Thirty times a year, a prosthetic hand needs the screw that pulls two finger tendons and holds them when its motor stops. Positions are along its axis from the inner face of the gear-side block. A 3 mm bore ball bearing lies at −2.5 to 0, and a gear with a 3 mm bore and a set screw at −4.4 to −11. At the other end a 3 × 8 × 3.5 mm thrust ball bearing starts at 47, followed by a 3 mm bush up to 53. Between them a greased bronze nut, threaded M4 × 0.7 and 16 mm long, travels 22 mm. The tendons draw the nut toward the thrust bearing with 120 N when driven and up to 360 N when held. The screw must be located at that end only.

The M4 thread leads by 3.6°, so the nut cannot drive the screw while friction stays above 0.055, and greased bronze on steel normally gives about 0.1.

All pull goes into the thrust bearing through a 4.4 mm collar just before it; 360 N on that 8.1 mm² ring is 44 MPa. Behind the bearing a 2.97 mm journal runs in the bush, and a groove takes a clip that keeps the screw from backing out. The gear's end is a plain 3 mm journal, pressed into a bearing that floats in its seat.

The collar is wider than the thread, so the nut goes on from the gear's end, whose 3 mm journal passes through its thread. A flat 1 mm from the axis takes the gear's set screw.

The weakest loaded section is the 3 mm relief beside the collar, at 360 / 7.07 = 51 MPa in compression. Stainless 303 is enough, and it threads cleanly on the lathe with the tailstock as support.

The model, in build123d:

```python
"""Lead screw, along Z. The inner face of the gear-side block, the brief's zero, is at Z = 23."""

import math
from build123d import *

PZ = (0, 0, 1)
MOTOR_FLAT = 1
SCREW_D = 4
LANE = (23, 70)
SCREW_BLOCK_T = 4
SHEATH_BLOCK_T = 6
THRUST_BEARING = (3, 8, 3.5)
RUNNING_PLAY = 0.03
CLIP, CLIP_Y = (2.3, 6, 0.6), LANE[1] + SHEATH_BLOCK_T + 0.15
SPUR_W = 3
SPUR_HUB_L = 3.6
SPUR_Y = LANE[0] - SCREW_BLOCK_T - 0.4


def point(place, *xyz):
    return (place * Pos(*xyz)).position


def direction(place, way):
    return point(place, *way) - place.position


def outline(corners, plane=Plane.XY):
    """A face through corners (u, v) or (u, v, radius)."""
    ends, edges = [], []
    for before, corner, after in zip([corners[-1], *corners], corners, [*corners[1:], corners[0]]):
        at, radius = Vector(corner[:2]), corner[2] if len(corner) > 2 else 0
        back, on = (Vector(before[:2]) - at).normalized(), (Vector(after[:2]) - at).normalized()
        half = math.radians(back.get_angle(on)) / 2
        leg = radius / math.tan(half)
        ends.append((at + back * leg, at + (back + on).normalized() * (radius / math.sin(half) - radius) if radius else None, at + on * leg))
    for (start, middle, end), following in zip(ends, [*ends[1:], ends[0]]):
        if middle is not None:
            edges.append(Edge.make_three_point_arc(start, middle, end))
        edges.append(Edge.make_line(end, following[0]))
    return plane.location * Face(Wire(edges))


def oblong(u0, u1, v0, v1, radius=0):
    return [(u0, v0, radius), (u1, v0, radius), (u1, v1, radius), (u0, v1, radius)]


def prism(plane, corners, start, end, mode=Mode.ADD):
    """Extrudes an outline along the plane's normal."""
    return extrude(outline(corners, plane.offset(start)), amount=end - start, dir=plane.z_dir, mode=mode)


def pocket(plane, corners, start, end):
    return prism(plane, corners, start, end, Mode.SUBTRACT)


def turned(profile, place=Location(), mode=Mode.ADD):
    """Revolves (diameter, z) or (diameter, z, radius) about the place's Z."""
    face = place * outline([(d / 2, *rest) for d, *rest in profile], Plane.XZ)
    return revolve(face, Axis(place.position, direction(place, PZ)), mode=mode)


SCREW_TAIL = SPUR_Y - SPUR_W - SPUR_HUB_L
JOURNAL_D, CLIP_GROOVE, SCREW_END = THRUST_BEARING[0] - RUNNING_PLAY, (CLIP_Y, CLIP_Y + CLIP[2] + 0.05), CLIP_Y + 1.8
LEAD_SCREW_PROFILE = [(0, SCREW_TAIL), (2.4, SCREW_TAIL), (3, SCREW_TAIL + 0.3), (3, LANE[0]), (3.5, LANE[0]), (SCREW_D, LANE[0] + 0.25),
                      (SCREW_D, LANE[1] - 2.2), (3, LANE[1] - 2.2), (3, LANE[1] - 1), (4.4, LANE[1] - 1), (4.4, LANE[1]), (JOURNAL_D, LANE[1]),
                      (JOURNAL_D, CLIP_GROOVE[0]), *[(CLIP[0], y) for y in CLIP_GROOVE], (JOURNAL_D, CLIP_GROOVE[1]), (JOURNAL_D, SCREW_END - 0.3), (2.4, SCREW_END), (0, SCREW_END)]

with BuildPart() as screw:
    turned(LEAD_SCREW_PROFILE)
    pocket(Plane.XY, oblong(MOTOR_FLAT, 3, -3, 3), SCREW_TAIL, SCREW_TAIL + SPUR_HUB_L)

result = screw.part
```
